- Turns the push of a release button into the lift of a spring-loaded lock bolt: 4 mm in must give 4 mm up.
- Datum: the button's axis; Y up, Z = 0 on the charger's skin, positive outward.
- Button: its stem, 5 across, ends at Z -9.5 with a 1.8 pilot hole. At rest the wedge stops against a wall at that same Z.
- Bolt: glass-filled PBT, greased. Its crossbar has 45° slopes from X 8 to 12 on both sides, running from (Y -3, Z -22) to (Y 0, Z -19). Its shank, 9 wide, and its spring, 8.2 across, lie between the slopes.
- Below, a fixed rib has its top at Y -5.2. Behind, a cover lies at Z -27.
- The bolt's spring pushes down with 4 N at rest. -30 to 50 °C.
- Yearly need: 20,000.

Equal travel means ramps at 45°. Acetal slides well on the bolt's PBT, and moulding forms both ramps together, so they lift the bolt evenly.

The piece is a yoke: a bridge 3 mm thick against the button's stem, with two legs about 2.7 mm thick that straddle the bolt. The 17.6 mm between them clears the shank and the spring. A 2.4 mm hole in the bridge takes the screw into the stem.

The legs end at Z -22.4. Fully pressed they reach -26.4, still 0.6 mm short of the cover. The ramps rise over more than 8 mm of height, so the bolt stays on them for the whole stroke.

The bolt pushes the wedge down as it is lifted. The underside, at Y -5, runs 0.2 mm above the fixed rib, which takes that push off the stem.

The part in CadQuery (millimetres):

```python
"""Release wedge."""

import cadquery as cq

RIB_DRAFT = 0.6
FLANGE_BACK = -9.5
RELEASE = (23, 10)
YOKE_T = 3
RAMP_Z = -23  # where the 45 degree cut for the ramps starts, 0.6 beyond the legs' ends


def make_release_wedge():
    w, h = RELEASE
    # a yoke on the button's stem, with two ramps that lift the bolt
    wedge = (
        cq.Workplane("YX", origin=(0, 0, FLANGE_BACK))
        .rect(h, w)
        .extrude(FLANGE_BACK - (RAMP_Z + 0.6), taper=RIB_DRAFT)
    )
    slot = (
        cq.Workplane("XY", origin=(0, 0, RAMP_Z))
        .rect(w - 5.4, 2 * h)
        .extrude(FLANGE_BACK - YOKE_T - RAMP_Z, taper=RIB_DRAFT)
    )
    ramp = (
        cq.Workplane("YZ")
        .polyline([(1 - h / 2, RAMP_Z), (1 + h / 2, RAMP_Z), (1 + h / 2, RAMP_Z + h)])
        .close()
        .extrude(w, both=True)
    )
    hole = cq.Workplane("XY", origin=(0, 0, FLANGE_BACK)).circle(2.4 / 2).extrude(-YOKE_T)
    return wedge.cut(slot).cut(ramp).cut(hole)


result = make_release_wedge()
```
